This panel closes the back of a tin toy robot's body. Take the middle of the floor's top face as origin, y rearward and z up.

The body's side walls, 0.22 mm thick with outer faces at x ±20, end at y 16.28. Each has two tabs, 2 mm wide, at z 14.5 and 41.5, which pass rearward and are folded inward over your panel. The walls are thin and must not spring outward between those tabs. Below is a 0.5 mm floor, to which the panel must be held. It reaches back to y 16.5, and has two notches in that edge, 2.3 mm wide, at x ±5.5. The body is 45.5 mm high, and a deck's lip comes down outside it to z 44.9, with 0.05 mm of play; inside, its rear corners are rounded to 0.58 mm. Two skirt tabs, 4.5 × 0.22 mm, enter at x ±13, z 12.1, and fold down inside.

Winding the toy puts 80 N mm between floor and body, over a depth of about 33 mm. The outside carries printed artwork. 50,000 a year, for indoor use.

A flat panel of 40 × 45.5 mm is enough here; the corners need the attention. I use the same kind of sheet as the walls, 0.22 mm tinplate on DC01, printed flat, then cut and bent in a progressive die.

To stop the walls from springing out, a lap is bent forward on each side, from z 16.5 to 39. It reaches 1.4 mm past the edge of the wall, outside it, with 0.11 mm of play. It ends short of the wall tabs at both ends, whose notches are 2.3 mm wide and open to the edge, so that the panel is simply pushed on from behind.

Two tabs at x ±5.5 go down past the floor and fold forward under it. The load there is 80/33 = 2.4 N, little for a tab of 2 × 0.22 mm. The skirt slots are 4.8 mm long and stand open above the tab, so it enters easily.

Square top corners would not fit under the deck: they would run 0.17 mm into the rounded corners of its lip. So the die cuts a step out of each top corner, 0.5 mm wide and 0.7 mm high, which ends 0.1 mm below the lip.

CAD program (FreeCAD, mm):

```python
"""Torso back."""

from math import pi, sqrt
import FreeCAD as App
import Part
from FreeCAD import Vector

TIN = 0.22  # a stock gauge
LAP = TIN + 0.05  # step where one shell lies inside another
TAB_W, TAB_L, TAB_R = 2, 2.5, 0.6
SLOT_PLAY = 0.15  # at each end of a tab
SLOT_SHOWS = 0.8  # the skirt slots stand open so far above the middle of their tabs
FLOOR_Z, TORSO_H = 48, 45.5
FLOOR_T = 0.5  # it is the bottom plate of the motor too
TORSO_W, TORSO_BACK = 40, 16.5
BACK_TAB_Z, BACK_LAP_Z, BACK_LAP_W = (14.5, 41.5), (16.5, 39), 1.5
BACK_STEP_W, BACK_STEP_H = 0.5, 0.7  # cut out of each top corner, to clear the rounded corners of the deck's lip
FLOOR_TAB_X = 5.5
WAIST_Z = 60.5
WAIST_PLAY = 0.1
WAIST_TAB_W = 4.5
WAIST_TAB_X_REAR = 13


def bent(points, radius, t=TIN):
    """The section of a strip that is bent along its middle line, squarely and always the same way; radius is the inner one."""
    ways = [(b - a).normalize() for a, b in zip(points, points[1:])]

    def face_line(out):
        """One face of the strip, so far out from the middle line."""
        r = radius + t / 2 + out
        edges, last = [], points[0] - ways[1] * out
        for p, d, e in zip(points[1:], ways, ways[1:]):
            centre = p + (e - d) * (radius + t / 2)
            start, end = centre - e * r, centre + d * r
            middle = centre + (d - e) * (r / sqrt(2))
            edges.append(Part.LineSegment(last, start).toShape())
            edges.append(Part.Arc(start, middle, end).toShape())
            last = end
        stop = points[-1] + ways[-2] * out
        edges.append(Part.LineSegment(last, stop).toShape())
        return edges, points[0] - ways[1] * out, stop

    outer, outer_start, outer_stop = face_line(t / 2)
    inner, inner_start, inner_stop = face_line(-t / 2)
    ends = [Part.LineSegment(outer_stop, inner_stop).toShape(), Part.LineSegment(inner_start, outer_start).toShape()]
    return Part.Face(Part.Wire(outer + ends[:1] + inner[::-1] + ends[1:]))


def site(at, out, fold):
    """Where a tab leaves an edge: x runs out along the tab, z the way it is folded."""
    x, z = Vector(*out), Vector(*fold)
    return App.Placement(Vector(*at), App.Rotation(x, z.cross(x), z, "ZXY"))


def tab(grip=TIN, t=TIN, width=TAB_W, length=TAB_L):
    """A tab that passes through grip of metal and is folded flat behind it."""
    root = -t
    corner = grip + t / 2
    tail = length - corner + t * (2 - pi / 2)
    y = -width / 2
    lug = bent([Vector(root, y, 0), Vector(corner, y, 0), Vector(corner, y, tail)], t / 2, t).extrude(Vector(0, width, 0))
    tip = [e for e in lug.Edges
           if all(abs(v.Z - tail) < 1e-5 for v in e.Vertexes)
           and abs(e.Vertexes[0].Y - e.Vertexes[-1].Y) < 1e-5]
    return lug.makeFillet(TAB_R, tip)


def slot(grip=TIN, t=TIN, width=TAB_W, notch=False, behind=0):
    """The slot for such a tab; it may run on behind the tab, and as a notch it is open to the edge there."""
    back = behind or (4 * t if notch else t)
    w = width + 2 * SLOT_PLAY
    return Part.makeBox(grip + 3 * t, w, back + t, Vector(-t, -w / 2, -back))


def seen_from(place, other, sites):
    """The sites of the piece at other, in the coordinates of the piece at place."""
    return [place.inverse() * other * s for s in sites]


def placed(shape, sites):
    return [shape.transformed(s.toMatrix()) for s in sites]


SIDES = (1, -1)
DOWN = (0, 0, -1)
TORSO_PLACE = App.Placement(Vector(0, 0, FLOOR_Z), App.Rotation())
SKIRT_PLACE = App.Placement(Vector(0, 0, WAIST_Z), App.Rotation())
SIDE_WALL, BACK_WALL, SIDE_EDGE = (TORSO_W - TIN) / 2, TORSO_BACK - TIN / 2, TORSO_BACK - TIN

FRONT_BACK_TABS = [site((s * SIDE_WALL, SIDE_EDGE, z), (0, 1, 0), (-s, 0, 0)) for s in SIDES for z in BACK_TAB_Z]
BACK_FLOOR_TABS = [site((s * FLOOR_TAB_X, BACK_WALL, 0), DOWN, (0, -1, 0)) for s in SIDES]
WAIST_GRIP = WAIST_PLAY + TIN
WAIST_TABS = [site((s * WAIST_TAB_X_REAR, TORSO_BACK + WAIST_PLAY, -LAP - TIN / 2), (0, -1, 0), DOWN) for s in SIDES]

flange, edge = TORSO_W / 2 + TIN, BACK_WALL - BACK_LAP_W
back = Part.makeBox(TORSO_W, TIN, TORSO_H, Vector(-TORSO_W / 2, SIDE_EDGE, 0))
lap = bent([Vector(x, y, BACK_LAP_Z[0]) for x, y in
            [(-flange, edge), (-flange, BACK_WALL), (flange, BACK_WALL), (flange, edge)]], TIN / 2)
back = back.fuse(lap.extrude(Vector(0, 0, BACK_LAP_Z[1] - BACK_LAP_Z[0]))).removeSplitter()

cutters = placed(slot(notch=True), FRONT_BACK_TABS)
cutters += placed(slot(WAIST_GRIP, width=WAIST_TAB_W, behind=SLOT_SHOWS),
                  seen_from(TORSO_PLACE, SKIRT_PLACE, WAIST_TABS))
cutters += [Part.makeBox(2 * BACK_STEP_W, 2 * TIN, 2 * BACK_STEP_H,
                         Vector(s * TORSO_W / 2 - BACK_STEP_W, BACK_WALL - TIN, TORSO_H - BACK_STEP_H))
            for s in SIDES]
for cutter in cutters:
    back = back.cut(cutter)

back = back.multiFuse(placed(tab(FLOOR_T), BACK_FLOOR_TABS)).removeSplitter()

result = back
Part.show(result)
```
